On the outer end of each wheel axle we need a piece that carries the nut's pull to the bearing. It stands still while the wheel turns round it.

Datum is the outer face of the outer bearing, a 12 x 28 x 8 whose inner ring is about 17 mm across. The axle there is 12.00 mm in diameter and reaches 24 mm out before it steps down to M10. A driving block, 24 thick with an 18 mm hole, sits against the hub and turns with it. The M10 washer outside is 20 mm across, so it must not touch that block. Expect a clamp force of about 10 kN. Rain, mud and spray liquid reach it. Four to a robot, 80 a year.

A plain turned tube does this: 16 mm outside, 12.2 bore, 25 long.

The length comes from the block and the axle. At 25 mm it stands 1 mm past the 24 mm block, so the washer, which is wider than the block's hole, runs clear. It also stands 1 mm past the axle's step, so the nut presses on the spacer and not on the axle.

The outside has to fit between two limits. At 16 mm it stays on the bearing's inner ring and keeps 1 mm of air to the turning block all round. The bore slides over the axle with 0.1 mm a side. At the chamfered ends 65 mm² are left, so 10 kN gives about 155 MPa.

It gets wet and its faces must stay bare and flat, so I use stainless 303, which turns easily and needs no coating. Small outside chamfers keep burrs off the bearing's face.

The model, in CadQuery:

```python
"""Outer spacer."""

import cadquery as cq

BEARING_BORE = 12
BLOCK_H = 24
OUTER_SPACER_L = BLOCK_H + 1


def make_outer_spacer():
    return (
        cq.Workplane("XY")
        .circle(16 / 2)
        .extrude(OUTER_SPACER_L)
        .edges("%CIRCLE")
        .chamfer(0.4)
        .faces(">Z")
        .workplane()
        .hole(BEARING_BORE + 0.2)
    )


result = make_outer_spacer()
```
